This upright forms the rear right corner of a sheet-metal cabinet, 1,400 x 650 mm in plan, that is lowered over pressure vessels.

- Heights are from the floor, other sizes from the sharp corner of the two outer faces. The skirt starts at 65 mm; the roof's underside is at 1,498.5 mm, and its corner radius is 50 mm.
- Panel openings begin 87 mm along the rear wall and 100 mm along the side wall, and run from 225 to 1,430 mm high.
- Sills and headers meet the post 4.5 mm short of those openings.
- Each panel's edge ends 15.5 mm inside the outer face and must squeeze a foam strip, 7 wide and 10 thick, by 30%.
- A foot bracket 30 mm wide joins the rear wall, centred 66 mm from the corner.
- A vessel of 406.4 mm diameter has its axis 218 mm from the side face and 235 mm from the rear face.
- Load: a quarter of about 115 kg.
- Indoors; 150 a year.

One sheet of 1.5 mm DC01 gives the corner, both opening edges and both sealing faces. It is laser-cut; lips and returns are folded first, and the 50 mm corner is rounded last on a long brake. Straight bends need no dies of their own.

Strength is no issue. Below the openings the section is just the plain corner, about 155 x 1.5 = 233 mm² of steel: 115 x 9.81 / 4 / 233 = 1.2 MPa.

At each opening the sheet turns in by 24 mm, then 22 mm along the wall as a lip. The lip's outer face lies 22.5 mm deep, which leaves the foam 22.5 - 15.5 = 7 mm, the 30% squeeze asked for. The side lip still clears the vessel by 21 mm.

Returns and lips run only from 225 to 1,430 mm, the height of the openings. Beside the rounded corner the rear wall stays flat for 32.5 mm, enough for the 30 mm bracket.

The part in build123d (millimetres):

```python
"""Rear right post."""

import math
from build123d import *

WIDTH, LENGTH, HEIGHT, SKIRT_Z, CORNER_R = 650, 1400, 1500, 65, 50
SHEET = 1.5
END_HALF = 238
SIDE_HALF = 600
SILL_Z = 225
HEADER_Z = 1430
REBATE = 24
LIP = 22
SET_BACK = 4.5
ROOF_Z = HEIGHT - SHEET
MID = SHEET / 2
Z = Vector(0, 0, 1)


def rounded(points, radii):
    """Lines through the points, with an arc at each inner point."""
    points = [Vector(*p) for p in points]
    edges, last = [], points[0]
    for before, corner, after, r in zip(points, points[1:], points[2:], radii):
        a, b = (before - corner).normalized(), (after - corner).normalized()
        half = math.radians(a.get_angle(b)) / 2
        start, end = corner + a * (r / math.tan(half)), corner + b * (r / math.tan(half))
        crest = corner + (a + b).normalized() * (r / math.sin(half) - r)
        edges += [Edge.make_line(last, start), Edge.make_three_point_arc(start, crest, end)]
        last = end
    return [*edges, Edge.make_line(last, points[-1])]


def folded(points, t=SHEET, radii=None, plane=Plane.XY):
    """Section of a folded sheet, from its middle line and its inside radii."""
    points = [Vector(*p) for p in points]
    radii = radii or [t] * (len(points) - 2)
    normals = [Z.cross(b - a).normalized() for a, b in zip(points, points[1:])]
    mitres = [normals[0], *((a + b) / (1 + a.dot(b)) for a, b in zip(normals, normals[1:])), normals[-1]]
    turns = [a.cross(b).Z for a, b in zip(normals, normals[1:])]
    edges, faces = [], []
    for side in (1, -1):
        faces.append([p + m * (side * t / 2) for p, m in zip(points, mitres)])
        edges += rounded(faces[-1], [r if turn * side > 0 else r + t for r, turn in zip(radii, turns)])
    edges += [Edge.make_line(faces[0][k], faces[1][k]) for k in (0, -1)]
    return plane * Face(Wire(edges))


def fold(points, start, end, plane=Plane.XY, t=SHEET, radii=None):
    """Folded sheet between two heights over the plane."""
    extrude(folded(points, t, radii, plane.offset(start)), end - start, dir=plane.z_dir)


end_openings = [(SILL_Z, HEADER_Z)]

end, side = WIDTH / 2 - END_HALF, LENGTH / 2 - SIDE_HALF
with BuildPart() as part:
    fold([(end - SET_BACK, MID), (MID, MID), (MID, side - SET_BACK)], SKIRT_Z, ROOF_Z, radii=[CORNER_R - SHEET])
    for z0, z1 in end_openings:
        fold([(end - SET_BACK, MID), (end - MID, MID), (end - MID, REBATE - MID), (end + LIP, REBATE - MID)], z0, z1)
    fold([(MID, side - SET_BACK), (MID, side - MID), (REBATE - MID, side - MID), (REBATE - MID, side + LIP)], SILL_Z, HEADER_Z)

result = part.part
```
